This base piece of a hand pipe wrench carries the fixed teeth and a 500 N pull 216 mm below its pivot, which bears 13.4 kN; wet sites use 20,000 a year. From the pivot's centre (down to the hand, forward to the jaws' mouth), the 27 mm tooth row starts 23 mm up and 8 mm forward and drops at 8°, the other jaw's shank passes 9 mm behind, and a frame rocks on a 9.9 mm pin, stops against edges 0.5 and 21.5 mm forward and slides on over the grip through a 13 by 29 mm opening. A 5 mm coil spring, 11.9 mm long, presses on the frame 35.5 mm down and 2.4 mm behind; an 11 mm leaf spring, pinned 6 mm from its root (3 by 12 mm), starts 3.5 mm up and 28 mm forward and slopes 7° back.

Long, flat and highly loaded, this suits a drop forging in 42CrMo4, hardened to 46 HRC, parted in its middle plane with 5° of draft. The neck is 21 × 12 mm and the grip 10.5 mm thick, so the frame passes over both. The weakest section is at the coil's pocket, 5.5 mm wide and 9 deep: with the hand 181 mm away, 90 N m on about 530 mm³ gives 170 MPa. Hollows in both faces of the grip save weight and leave a 3.5 mm web.

The back edge runs round the pivot at 8.5 mm radius. That leaves 3.5 mm of metal beside the 10 mm hole and 0.5 mm of play to the other jaw's shank, which it guides. The jaw swells to 20 mm thick, with ten teeth milled at 3 mm pitch. The leaf's seat has a shoulder that keeps it from turning on its pin, and beyond the seat the edge is cut 0.8 mm deeper so that the leaf bends freely.

CAD program (CadQuery, mm):

```python
"""Handle. The origin is the pivot's centre; X runs down to the hand, and the jaws' mouth is toward -Y."""

from math import cos, radians, sin, tan
import cadquery as cq

FORGE_DRAFT, FORGE_EDGE, FORGE_FILLET = 5, 1.5, 3
FORGE_STOCK = 1.5  # left on what is cut afterwards
PANEL_DRAFT = 20
BAR_T = 12  # the handle's neck and the hook's shank
JAW_T, JAW_RAMP = 20, 4.5  # a jaw's thickness, and the length in which the bar swells to it
TOOTH_COUNT, TOOTH_PITCH, TOOTH_ANGLE = 10, 3, 76
TOOTH_FACE = 20  # lean of the biting flank
TOOTH_DEPTH = TOOTH_PITCH / (tan(radians(TOOTH_FACE)) + tan(radians(TOOTH_ANGLE - TOOTH_FACE)))
TOOTH_ROOT = TOOTH_DEPTH * tan(radians(TOOTH_FACE))
TOOTH_ROW = (TOOTH_COUNT - 1) * TOOTH_PITCH
HANDLE_END, NECK_END = 262, 119.5
HANDLE_Y, HANDLE_W = -11, 21
HANDLE_FRONT, HANDLE_BACK = HANDLE_Y - HANDLE_W / 2, HANDLE_Y + HANDLE_W / 2
FLARE, FLARE_RADII = [(-11.5, -35), (-4, -29.7), (36, HANDLE_FRONT)], (5, 6, 60)  # the front edge, from the jaw down
BULGE, BULGE_RADII = [(12, HANDLE_BACK), (1, 11.4)], (6, 8.5)  # the back edge, round about the pivot: the hook's upper front guide
GRIP_T, GRIP_EDGE = 10.5, 2
HOLLOW_FROM, HOLLOW_TO, HOLLOW_W, HOLLOW_DEPTH = 123, 259, 14.5, 3.5  # the far face has the same hollow
HOLLOW_DRAFT, HOLLOW_FLOOR_R, HOLLOW_RIM_R = 30, 4, 1
DIAMOND_X, DIAMOND_L, DIAMOND_W, DIAMOND_DEPTH = 81, 39, 16.5, 0.8
ROCK = 8  # closing swing of the frame; the fixed jaw slopes as much, so that the jaws end parallel
GIVE = 4  # opening swing, by which the hook springs onto the pipe and rides over it on the back stroke
HEEL_TIP, HEEL_H = (-23, -8), 6  # rearmost tooth of the fixed jaw, and the height of its block
HEAD_REACH = 57
FRAME_BOTTOM = 42
SLOT_BACK = (HANDLE_BACK + FRAME_BOTTOM * sin(radians(GIVE))) / cos(radians(GIVE))  # the bridge, which ends the opening swing
PIVOT_HOLE = 10
SEAT_START, SEAT_SLOPE, SEAT_L, SEAT_GAP = (-3.5, -28), 7, 10.5, 0.2  # the gap lies between the leaf's root and the seat's shoulder
RELIEF_END, RELIEF_DEPTH = 32, 0.8  # past the seat the leaf bends freely
RIVET_AT, RIVET_HOLE_DEPTH, RIVET_SINK = 6, 13, 3.6
RIVET_D = 3
POCKET_X, POCKET_D, POCKET_DEPTH, DRILL_POINT = 35.5, 5.5, 9, 118
COIL_FITTED = POCKET_DEPTH + SLOT_BACK - HANDLE_BACK
HEEL_FACE = cq.Plane(HEEL_TIP, (sin(radians(ROCK)), -cos(radians(ROCK)), 0), (0, 0, -1))
SEAT = cq.Plane(SEAT_START, (cos(radians(SEAT_SLOPE)), sin(radians(SEAT_SLOPE)), 0),
                (sin(radians(SEAT_SLOPE)), -cos(radians(SEAT_SLOPE)), 0))


def rounded(plane, points, radii):
    """A closed outline with a radius at each corner but the first and the last."""
    corners = [cq.Vector(p) for p in points]
    outline = cq.Workplane(plane).moveTo(corners[0].x, corners[0].y)
    for before, corner, after, r in zip(corners, corners[1:], corners[2:], radii):
        a, b = (before - corner).normalized(), (after - corner).normalized()
        half_angle = a.getAngle(b) / 2
        start, end = (corner + d * (r / tan(half_angle)) for d in (a, b))
        middle = corner + (a + b).normalized() * (r / sin(half_angle) - r)
        outline = outline.lineTo(start.x, start.y).threePointArc((middle.x, middle.y), (end.x, end.y))
    return outline.lineTo(corners[-1].x, corners[-1].y).close()


def rim(half):
    """The upper edges of the drafted sides of a half that stands on z = 0."""
    sides = [f for f in half.faces().vals() if f.BoundingBox().zmin < 0.01]
    return half.newObject([e for f in sides for e in f.Edges() if e.BoundingBox().zmin > 0.01])


def over_face(side, ramp):
    """All that lies over a forging's face: the jaw's, a ramp that starts at x = ramp of the side plane, and the bar's."""
    points = [(-HEAD_REACH, JAW_T), (-HEAD_REACH, JAW_T / 2), (ramp, JAW_T / 2), (ramp + JAW_RAMP, BAR_T / 2),
              (HANDLE_END, BAR_T / 2), (HANDLE_END, JAW_T)]
    return rounded(side, points, [FORGE_FILLET] * 4).extrude(HANDLE_END, both=True)


def tooth_gaps(face):
    """All that lies over a row of raked teeth."""
    tips = [k * TOOTH_PITCH for k in range(-1, TOOTH_COUNT + 1)]
    zigzag = [p for u in tips[:-1] for p in ((u, 0), (u + TOOTH_ROOT, -TOOTH_DEPTH))]
    return (
        cq.Workplane(face)
        .polyline([*zigzag, (tips[-1], 0), (tips[-1], 2 * FORGE_STOCK), (tips[0], 2 * FORGE_STOCK)])
        .close()
        .extrude(JAW_T, both=True)
    )


def handle_forging():
    grip = (
        cq.Workplane(origin=((NECK_END - HANDLE_W + HANDLE_END) / 2, HANDLE_Y, 0))
        .slot2D(HANDLE_END - NECK_END + HANDLE_W, HANDLE_W)
        .extrude(GRIP_T / 2, taper=FORGE_DRAFT)
    )
    grip = rim(grip).fillet(GRIP_EDGE)
    hollow_x = (HOLLOW_FROM + HOLLOW_TO) / 2
    hollow = (
        cq.Workplane(origin=(hollow_x, HANDLE_Y, GRIP_T / 2))
        .slot2D(HOLLOW_TO - HOLLOW_FROM, HOLLOW_W)
        .extrude(-HOLLOW_DEPTH, taper=HOLLOW_DRAFT)
    )
    grip = grip.cut(hollow)
    floor = cq.NearestToPointSelector((hollow_x, HANDLE_Y, GRIP_T / 2 - HOLLOW_DEPTH))
    grip = grip.faces(floor).edges().fillet(HOLLOW_FLOOR_R)
    grip = grip.newObject(grip.faces(">Z").val().innerWires()).edges().fillet(HOLLOW_RIM_R)

    jaw = [HEEL_FACE.toWorldCoords((u, FORGE_STOCK)) for u in (-TOOTH_ROOT, TOOTH_ROW + TOOTH_PITCH)]
    half = rounded(
        cq.Plane.XY(),
        [(NECK_END, HANDLE_BACK), *BULGE, *jaw, *FLARE, (NECK_END, HANDLE_FRONT)],
        (*BULGE_RADII, FORGE_FILLET, FORGE_FILLET, *FLARE_RADII),
    ).extrude(JAW_T / 2 + 1, taper=FORGE_DRAFT)
    half = half.cut(over_face(cq.Plane(HEEL_TIP, -HEEL_FACE.yDir, HEEL_FACE.xDir), HEEL_H))
    half = rim(half).fillet(FORGE_EDGE)
    diamond = (  # sunk panel, left blank
        cq.Workplane(origin=(DIAMOND_X, HANDLE_Y, BAR_T / 2))
        .polyline([(DIAMOND_L / 2, 0), (0, DIAMOND_W / 2), (-DIAMOND_L / 2, 0), (0, -DIAMOND_W / 2)])
        .close()
        .extrude(-DIAMOND_DEPTH, taper=PANEL_DRAFT)
    )
    return half.cut(diamond).union(grip).mirror("XY", union=True)


seat = (  # the seat's shoulder keeps the leaf from turning on its rivet
    cq.Workplane(cq.Plane(SEAT.origin, SEAT.xDir, (0, 0, -1)))
    .polyline([(-SEAT_GAP, 0), (SEAT_L, 0), (SEAT_L, -RELIEF_DEPTH), (RELIEF_END, -RELIEF_DEPTH), (RELIEF_END, BAR_T), (-SEAT_GAP, BAR_T)])
    .close()
    .extrude(JAW_T / 2, both=True)
)
pocket = (  # the back spring's pocket
    cq.Workplane(origin=(POCKET_X, HANDLE_BACK - POCKET_DEPTH, 0))
    .polyline([(0, -POCKET_D / 2 / tan(radians(DRILL_POINT / 2))), (POCKET_D / 2, 0), (POCKET_D / 2, COIL_FITTED), (0, COIL_FITTED)])
    .close()
    .revolve(360, (0, 0, 0), (0, 1, 0))
)

handle = handle_forging().cut(tooth_gaps(HEEL_FACE)).cut(seat)
handle = (
    handle.copyWorkplane(cq.Workplane(SEAT))
    .pushPoints([(RIVET_AT, 0)])
    .cskHole(RIVET_D, RIVET_SINK, 90, depth=RIVET_HOLE_DEPTH)
)
handle = handle.cut(pocket)
handle = handle.cut(cq.Workplane().circle(PIVOT_HOLE / 2).extrude(JAW_T, both=True))

result = handle
```
